This housing bolts to a robot's hull and carries the inner ends of two parallel shafts: the track sprocket's, and the cross shaft that drives it. Datum: the sprocket axis and the hull's outer face.

- Cross shaft: 177.4 mm away, passing through from the hull, with a 25 × 40 × 7 lip seal.
- Sprocket shaft: ends 8 mm from the hull.
- Both run in sealed 6205-2RS bearings (52 × 15), 8 to 23 mm out, free to slide.
- Gearbox, about the cross shaft: a 52 mm spigot, bored 41 mm, standing 2.3 mm out of the hull; four M8 screws on a 98 mm circle, put in from outside.
- Hull screws: two M8 from inside, on the centre line at 65.4 and 101.4 mm.
- Spacer tube, 25 mm out, about the cross shaft: 52 mm spigot 1.8 mm high, four M6 on a 68 mm circle, one 8 mm dowel.
- Loads: about 2 kN at the sprocket bearing, 79 N m from the gearbox.
- Road splash.

Gearbox, bearing, seal and tube must share one axis, so I mill them all in a single block of 6061-T6, 25 mm thick. The outline is two 58 mm radii joined by straight edges.

The bearing seats are 52.01 mm, a sliding fit, and 17 mm deep. The bearing lies 2 mm below the face, and the tube's spigot fills 1.8 mm of that. Pressure at 2 kN is only 2,000 / (52 × 15) = 2.6 MPa.

At the cross shaft a 40 mm bore goes through for the seal, with a shallow 52 mm seat for the gearbox behind it. That bore is 5.5 mm long, so the 7 mm seal, set 0.5 mm clear of the bearing, stands 2 mm into the gearbox's seat, inside the hollow spigot. The sprocket shaft ends here, so its side stays closed by a 6 mm floor and needs no seal toward the hull. Toward the track its bearing is open to the splash and relies on its own seals, so it must be the 2RS type.

Two pockets, 19 mm deep, take out weight. They leave a 22 mm rib on the centre line for the two tapped hull holes and 9 mm rims along the edges. The M6 heads sink into the face toward the hull, so the plate lies flat. Black anodising resists the splash.

The model, in build123d:

```python
"""Inner drive plate."""

import math
from collections import namedtuple
from build123d import *

CHAIN_SPAN = 177.4
PLATE_R = 58
PLATE_T = 25
PLATE_POCKET = 17
TUBE_SCREW_R = 34
REDUCER_SCREW_R = 49
PITCH = {3: 0.5, 4: 0.7, 5: 0.8, 6: 1, 8: 1.25, 10: 1.5}
LOW = (Align.CENTER, Align.CENTER, Align.MIN)
HIGH = (Align.CENTER, Align.CENTER, Align.MAX)
UP, DOWN = (0, 0, 1), (0, 0, -1)
Bore = namedtuple("Bore", "kind d at way depth pitch", defaults=[None])  # kind: drill, counterbore, ream, tap (blind) or tap through


def bores(table):
    """The room of machined holes. A blind thread has three pitches of core hole under it."""
    rooms = []
    for b in table:
        mouth = Plane(b.at, z_dir=b.way)
        room = Solid.make_cylinder(b.d / 2, b.depth, mouth)
        if b.kind == "tap":
            pitch = b.pitch or PITCH[b.d]
            room = room.fuse(Solid.make_cylinder((b.d - pitch) / 2, b.depth + 3 * pitch, mouth))
        rooms.append(room)
    return rooms


def polar(r, degrees, about=(0, 0)):
    return (about[0] + r * math.cos(math.radians(degrees)), about[1] + r * math.sin(math.radians(degrees)))


def circle_of(r, count, first=0, about=(0, 0)):
    return [polar(r, first + 360 * k / count, about) for k in range(count)]


def less(a, b):
    return (a[0] - b[0], a[1] - b[1])


def heading(v):
    return math.degrees(math.atan2(v[1], v[0]))


def tangents(wheels):
    """Where a band leaves each of the wheels (centre, radius), counter-clockwise, in degrees."""
    return [heading(less(b, a)) - math.degrees(math.acos((ra - rb) / math.dist(a, b))) for (a, ra), (b, rb) in zip(wheels, wheels[1:] + wheels[:1])]


def band(wheels, off=0):
    """The arcs and straight runs of a band that lies off outside the wheels."""
    leaves, edges = tangents(wheels), []
    for k, (centre, r) in enumerate(wheels):
        first, last, (onward, r_onward) = leaves[k - 1], leaves[k], wheels[(k + 1) % len(wheels)]
        edges.append(Edge.make_three_point_arc(*(polar(r + off, a, centre) for a in (first, first + (last - first) % 360 / 2, last))))
        edges.append(Edge.make_line(polar(r + off, last, centre), polar(r_onward + off, last, onward)))
    return edges


def web(*wheels, off=0):
    """The plate that fills such a band."""
    return Face(Wire(band(list(wheels), off)))


PLATE_SCREWS = [76, 112]  # down the drive plate's centre line
PILOT_DEEP = 2.5
PLATE_AXES = [(0, 0), (CHAIN_SPAN, 0)]
TUBE_SCREWS = circle_of(TUBE_SCREW_R, 4, 45, PLATE_AXES[1])
BEARING_SEAT, SEAL_SEAT, HEAD_SEAT = 52.01, 40, (11, 7)  # 6205 in H7, a sliding fit; 25 x 40 x 7 lip seal; M6 cap head
DOWEL_D = 8
PLATE_BORES = [*(Bore("drill", 6.6, (*p, PLATE_T), DOWN, PLATE_T) for p in TUBE_SCREWS), Bore("ream", DOWEL_D, (CHAIN_SPAN + TUBE_SCREW_R, 0, PLATE_T), DOWN, PLATE_T)]
INNER_DRIVE_PLATE_BORES = PLATE_BORES + [Bore("drill", 8.6, (*p, PLATE_T), DOWN, PLATE_T) for p in circle_of(REDUCER_SCREW_R, 4, 0, PLATE_AXES[1])] + [
    Bore("tap through", 8, (CHAIN_SPAN - d, 0, PLATE_T), DOWN, PLATE_T) for d in PLATE_SCREWS]
LIGHTENING_W, LIGHTENING_R, LIGHTENING_DEEP = 38, 10, PLATE_POCKET + 2
Housing = namedtuple("Housing", "bores sealed deep pockets pilots")  # its holes; the shafts that pass it; the depth of its bearing seats; its pockets (centre, length); the gearbox's seat
INNER_HOUSING = Housing(INNER_DRIVE_PLATE_BORES, PLATE_AXES[1:], PLATE_POCKET, [((82, -30), 98), ((82, 30), 98)], PLATE_AXES[1:])
housing = INNER_HOUSING

with BuildPart() as plate:
    extrude(web(*((p, PLATE_R) for p in PLATE_AXES)), PLATE_T, dir=UP)
    for axis in PLATE_AXES:
        with Locations((*axis, PLATE_T)):
            Cylinder(BEARING_SEAT / 2, housing.deep, align=HIGH, mode=Mode.SUBTRACT)
            Cylinder(SEAL_SEAT / 2, PLATE_T if axis in housing.sealed else LIGHTENING_DEEP, align=HIGH, mode=Mode.SUBTRACT)
    chamfer(plate.faces().sort_by(Axis.Z)[-1].edges(), 0.5)
    with BuildSketch(Plane.XY.offset(PLATE_T)):
        for centre, length in housing.pockets:
            with Locations(centre):
                RectangleRounded(length, LIGHTENING_W, LIGHTENING_R)
    extrude(amount=-LIGHTENING_DEEP, mode=Mode.SUBTRACT)
    for axis in housing.pilots:
        with Locations(axis):
            Cylinder(BEARING_SEAT / 2, PILOT_DEEP, align=LOW, mode=Mode.SUBTRACT)
    with Locations(*TUBE_SCREWS):
        Cylinder(HEAD_SEAT[0] / 2, HEAD_SEAT[1], align=LOW, mode=Mode.SUBTRACT)
    add(bores(housing.bores), mode=Mode.SUBTRACT)

result = plate.part
```
